- Presses a bare line conductor on the terminal of a pole-top fuse cutout.
- Terminal: an M10 bolt stands up through a steel plate and a copper leaf. The leaf is 30 mm wide and up to 1.2 mm thick, and it carries the current.
- Conductor: 25 to 70 mm², which is 6.4 to 10.7 mm across. The installer hooks it round the bolt, on the leaf. It must not squeeze out sideways as the nut is tightened.
- Some lines end in an M10 lug instead, which can go straight under the nut's washer.
- The line can pull with 200 N along the bolt.
- It lives outdoors for twenty years, in rain and dirt, against copper.
- Two per cutout, 40,000 a year.

A plain washer would let a round conductor roll away from the bolt, so this is a flat back with splayed sides.

- **Sides:** bent down at 45°. The thickest conductor reaches 5 + 10.7 = 15.7 mm from the bolt's axis, and the tips stand 18.2 mm out, so it stays inside.
- **Feet:** a 9 mm notch parts each side into two feet. Their tips pass outside the 30 mm leaf. With the clamp empty, its back stops about 4 mm above the leaf, so even a 6.4 mm conductor is gripped before the feet land. A lug thinner than 4 mm would be loose, and for that the clamp is left off.
- **Back:** 5 mm thick and 28 mm wide, with an 11 mm hole for the bolt.

Brass suits copper better than zinc-coated steel would in the wet, and C260 bends to the 5 mm inside radius. It is formed in a progressive die and then tinned against tarnish.

CAD program (OpenSCAD, mm):

```openscad
// Conductor clamp. The conductor is hooked round the bolt, on the leaf; the four feet keep it in, and land only when the clamp is empty.
// Drawn upside down: the back's outer face, under the nut's washer, lies on z = 0, and the feet point up. The bolt's axis is z.

$fn = 96;

HOLE_M10 = 11;
// takes conductors of 25 to 70 mm2, 6.4 to 10.7 across
CLIP_L = 28;
CLIP_BACK = 28;
CLIP_T = 5;
CLIP_LEG = 8.5;
CLIP_SPLAY = 45;
CLIP_NOTCH = [9, 35];
CLIP_NOTCH_R = 2;
CLIP_BEND = 1.5 * CLIP_T;  // bend radius, on the strip's middle line
CLIP_H = CLIP_T / 2 * (1 + cos(CLIP_SPLAY)) + CLIP_LEG * sin(CLIP_SPLAY);
eps = 0.01;

function polar(start, length, angle) = start + length * [cos(angle), sin(angle)];

function arc(centre, r, from, to, steps = 16) =
    [for (i = [0:steps]) polar(centre, r, from + (to - from) * i / steps)];

// The edge view of the bent strip
module strip() {
    bend = [CLIP_BACK / 2 - CLIP_BEND * tan(CLIP_SPLAY / 2), CLIP_T / 2 + CLIP_BEND];
    tip = polar([CLIP_BACK / 2, CLIP_T / 2], CLIP_LEG, CLIP_SPLAY);
    half = concat(
        arc(bend, CLIP_BEND + CLIP_T / 2, -90, CLIP_SPLAY - 90),
        [polar(tip, CLIP_T / 2, CLIP_SPLAY - 90), polar(tip, CLIP_T / 2, CLIP_SPLAY + 90)],
        arc(bend, CLIP_BEND - CLIP_T / 2, CLIP_SPLAY - 90, -90)
    );
    polygon(concat(half, [for (i = [len(half) - 1:-1:0]) [-half[i][0], half[i][1]]]));
}

module notch() {
    offset(r = CLIP_NOTCH_R)
        square(CLIP_NOTCH - 2 * [CLIP_NOTCH_R, CLIP_NOTCH_R], center = true);
}

difference() {
    rotate([90, 0, 90])
        linear_extrude(CLIP_L, center = true)
            strip();

    translate([0, 0, -eps])
        linear_extrude(CLIP_H + 2 * eps) {
            circle(d = HOLE_M10);
            for (y = [-CLIP_BACK, CLIP_BACK])
                translate([0, y])
                    notch();
        }
}
```
